In a dry-type transformer coil, two neighbouring layers of the supply winding, each of 42 turns at 3 V a turn, need insulation between them. The layer beneath measures 104.6 x 216.6 mm outside and 172 mm high, midway between end supports 204 mm apart that must press only the turns; sticks 8 mm wide, centred 30.3 mm either side of the middle, keep a 9.5 mm air duct open on its front and rear, and the next layer is wound over the insulation. At the top of the front the 4 mm conductor climbs outward to that layer, within 14 mm either side of the middle; the coil runs up to 150 K above a 40 °C room, and 6,000 pieces are needed a year.

The two layers are joined at the top, so the voltage between them grows downward to 2 x 42 x 3 = 252 V at the bottom. Aramid paper withstands the heat, and 0.4 mm of it sees 252/0.4 = 630 V/mm in service. Impulse strength is to be tested.

The paper is wound as a closed sleeve, 104.6 x 235.6 mm inside. It lies on the lower layer at the sides, where space is short, and on the sticks at front and rear, so the ducts stay open.

It is 200 mm high. That carries it 14 mm past the turns at each end, so a spark would have to go round its edge, yet it stops 2 mm short of each support and takes none of the pressure.

A slot 34 mm wide and 8.2 mm high lets the conductor through at the top of the front, with 3 mm to spare beyond each end of its climb. The opening does little harm there, because the layers are at nearly the same voltage where they join.

The part in FreeCAD (millimetres):

```python
"""Inner layer paper."""

import FreeCAD as App
import Part
from FreeCAD import Vector

LEG_W = 60
STACK = 130
WINDOW_H = 220
TUBE_PLAY, TUBE_T, TUBE_R = 1, 1.5, 3
WEDGE_T = 3
BLOCK_T = 8
MARGIN = 16
FILLER_PROUD = 2  # of tube, papers and sticks, so that blocks and wedges press the turns alone
SECONDARY_T, SECONDARY_TURN = 7.2, 8.2  # build of a layer and height of a turn, with 0.2 of wrap on each strand
PRIMARY_T = 4
PAPER_T, BARRIER_T = 0.4, 1
DUCT = 9.5  # air duct between two layers, at the front and at the back
CROSSOVER_SLOT = 34
WRAPS = (  # after each duct: corner radius, paper, layer
    (9, PAPER_T, SECONDARY_T),
    (13, BARRIER_T, PRIMARY_T),
    (16, PAPER_T, PRIMARY_T),
    (19, PAPER_T, PRIMARY_T),
    (21, PAPER_T, PRIMARY_T),
)
COIL_H = WINDOW_H - 2 * BLOCK_T
PAPER_H = COIL_H - 2 * FILLER_PROUD
WINDING_H = COIL_H - 2 * MARGIN


def grown(outline, by):
    """An outline of the coil (half width, half depth, corner radius), further out all round."""
    return tuple(size + by for size in outline)


def coil_build():
    """From the leg outward: inner outline and thickness of each paper (the tube is the first), and of the layer on it."""
    papers = [((LEG_W / 2 + TUBE_PLAY, STACK / 2 + WEDGE_T, TUBE_R), TUBE_T)]
    layers = [(grown(*papers[0]), SECONDARY_T)]
    for corner, paper, layer in WRAPS:
        half_width, half_depth, _ = grown(*layers[-1])
        papers.append(((half_width, half_depth + DUCT, corner), paper))
        layers.append((grown(*papers[-1]), layer))
    return papers, layers


PAPERS, _ = coil_build()


def rounded_block(outline, height):
    half_width, half_depth, corner = outline
    block = Part.makeBox(2 * half_width, 2 * half_depth, height, Vector(-half_width, -half_depth, -height / 2))
    uprights = [e for e in block.Edges if abs(e.CenterOfMass.z) < height / 4]
    return block.makeFillet(corner, uprights)


def coil_ring(outline, thick, height):
    return rounded_block(grown(outline, thick), height).cut(rounded_block(outline, height))


paper = PAPERS[3]
slotted_end = 1

tube = coil_ring(*paper, PAPER_H)
if slotted_end:
    slot_z = slotted_end * (WINDING_H - SECONDARY_TURN) / 2
    slot = Part.makeBox(
        CROSSOVER_SLOT,
        DUCT,
        SECONDARY_TURN,
        Vector(-CROSSOVER_SLOT / 2, -paper[0][1] - DUCT / 2, slot_z - SECONDARY_TURN / 2),
    )
    tube = tube.cut(slot)

result = tube
Part.show(result)
```
